- Two of these carry a robot's lifting handle through the room between its frame and its plastic skin.
- Datum: the front face of an 8 mm aluminium plate; forward is positive.
- Rear end: seats on that face, held by one M6 countersunk screw from behind the plate.
- Front end: an 18 mm collar is drawn against it by an M6 screw from the front, which reaches 11.4 mm in.
- At this part's axis the skin's inner face lies 46.6 mm forward; its upper part leans back by 3 degrees. The skin is lowered past the fitted part from above.
- A crosswise bar swings fore and aft under this part. Its top lies 11 mm below this part's axis, and beside the foot its rear edge comes to 6 mm from the plate.
- Load on each: 125 N upward, 119 mm forward of the plate.
- Damp, outdoors.
- 80 a year.

The skin comes down after this part is in place, so the stay has to end behind it. At 45 mm long it clears the skin by 1.6 mm at its axis and 1.2 mm at its top.

It is turned from 6061 and anodised. The body is 18 mm, to match the collar, and clears the top of the swinging bar by 2 mm. The foot reaches 3 mm below that top, but at 4 mm thick it stays 2 mm behind the bar. The load gives 125 N × 119 mm = 14.9 N m at the root, where an M6 hole runs through the middle: 26 MPa.

The single rear screw is the tighter limit. A foot of 28 × 4 mm lets the joint lever about a 14 mm radius, so the load adds up to 1.1 kN of pull. On the bare 18 mm body it would be 1.7 kN.

Both ends are tapped M6, 14 mm deep. The drilled holes leave 12 mm of solid metal between them.

The part in CadQuery (millimetres):

```python
"""Handle stay."""

import cadquery as cq

NOSE_T = 8
TUB_FRONT = -185
NOSE_X = TUB_FRONT - NOSE_T
STAY_X, STAY_D, STAY_FOOT_D, STAY_FOOT_T = -238, 18, 28, 4
PITCH = {3: 0.5, 4: 0.7, 5: 0.8, 6: 1, 8: 1.25, 10: 1.5, 12: 1.5, 16: 1.5, 20: 1.5, 22: 1.5}
LEAD_IN = 0.5


def tap_drill(size):
    return round(size - PITCH[size] + 0.001, 1)


def drill_depth(size, thread_depth):
    return thread_depth + 2.5 * PITCH[size]


def tapped(body, face, size, depth):
    """A blind tapped hole, with the drilled room under the thread."""
    return (
        body.faces(face)
        .workplane(origin=(0, 0, 0))
        .cboreHole(tap_drill(size), size, depth, drill_depth(size, depth))
    )


STAY_L, STAY_THREAD_L = NOSE_X - STAY_X, 14


def stay_profile():
    r, foot = STAY_D / 2, STAY_FOOT_D / 2
    return [(r - LEAD_IN, STAY_L), (r, STAY_L - LEAD_IN), (r, STAY_FOOT_T), (foot, STAY_FOOT_T), (foot, 0)]


def make_handle_stay():
    stay = (
        cq.Workplane("XZ")
        .polyline([(0, STAY_L), *stay_profile(), (0, 0)])
        .close()
        .revolve(360, (0, 0, 0), (0, 1, 0))
    )
    for end in (">Z", "<Z"):
        stay = tapped(stay, end, 6, STAY_THREAD_L)
    return stay


result = make_handle_stay()
```
